First gear of a toy car's reducer, on the motor's shaft. The shaft is 2 mm steel with a knurled end, and stands 9.5 mm out of the motor's front face, which is the datum. It turns at 10,000 rpm and must drive an acetal wheel at 4,000 rpm.

That wheel has 30 teeth of module 0.5, a pressure angle of 20 degrees and a profile shift of -0.35. Its axis is 10.5 mm away and its teeth lie from 5.3 to 7.8 mm above the datum, with 0.2 mm of end play either way. A wall ends at 1.5 mm, and the lid's inside is at 10.5 mm. The peak torque is 2.9 mN m, in both directions, with grease. The part must not slip on the shaft. It goes on once, by a straight push from the front. 80,000 a year.

A step from 10,000 to 4,000 rpm against 30 teeth means 12 teeth. Cut without shift, so few would be undercut at the root. A shift of +0.35 avoids that, matches the wheel's -0.35 and keeps the standard 10.5 mm centres.

The tooth load is small: 2.9 mN m at 3 mm radius is about 1 N. The grip on the shaft matters more. The bore is 1.92 mm for a 2 mm shaft, a stretch of 4 per cent, and the knurl bites into it. PA6 is tough enough to stay stretched like that, with 1.6 mm of plastic between bore and tooth root, and it runs well against acetal.

The pinion is 3.5 mm long against the wheel's 2.5, and stands 0.5 mm past it at each end. The wheel's end play takes 0.2 mm of that, so the teeth still meet over their full width if the pinion is pressed on up to 0.3 mm too far or too little. The extra millimetre also lengthens the grip. A chamfer at one end guides it on to the shaft. The teeth lie wholly in one half of the mould, so there is no parting line across them.

The model, in CadQuery:

```python
"""Pinion. z = 0 is its end toward the motor, 4.8 mm above the motor's front face; Z points away from the motor."""

import math
import cadquery as cq

SHAFT_D = 2
MODULE, SHIFT, ADDENDUM, BACKLASH = 0.5, 0.35, 0.95, 0.12
PINION_TEETH = 12
GEAR_FACE = 2.5


def cos(degrees):
    return math.cos(math.radians(degrees))


def gear(teeth, shift):
    """Involute spur teeth of 20 degrees, the first on +X."""
    pitch = MODULE * teeth / 2
    base, root, tip = pitch * cos(20), pitch - MODULE * (1.25 - shift), pitch + MODULE * (ADDENDUM + shift)
    involute = lambda r: math.sqrt((r / base) ** 2 - 1) - math.acos(base / r)
    half = lambda r: (MODULE * (math.pi / 2 + 2 * shift * math.tan(math.radians(20))) - BACKLASH / 2) / (2 * pitch) + involute(pitch) - involute(max(r, base))
    low = max(base, root)

    def at(r, side, n):
        angle = 2 * math.pi * n / teeth + side * half(r)
        return r * math.cos(angle), r * math.sin(angle)

    outline = cq.Workplane("XY").moveTo(*at(root, -1, 0))
    for k in range(teeth):
        if k > 0:
            outline = outline.lineTo(*at(root, -1, k))
        if low > root:
            outline = outline.lineTo(*at(low, -1, k))
        outline = (
            outline.threePointArc(at((low + tip) / 2, -1, k), at(tip, -1, k))
            .lineTo(*at(tip, 1, k))
            .threePointArc(at((low + tip) / 2, 1, k), at(low, 1, k))
        )
        if low > root:
            outline = outline.lineTo(*at(root, 1, k))
    return outline.close()


bore = (
    cq.Workplane("XZ")
    .polyline([
        (0, 0),
        (SHAFT_D / 2 + 0.25, 0),
        (SHAFT_D / 2 - 0.04, 0.3),
        (SHAFT_D / 2 - 0.04, GEAR_FACE + 1),
        (0, GEAR_FACE + 1),
    ])
    .close()
    .revolve(360, (0, 0, 0), (0, 1, 0))
)

pinion = gear(PINION_TEETH, SHIFT).extrude(GEAR_FACE + 1).cut(bore)

result = pinion
```
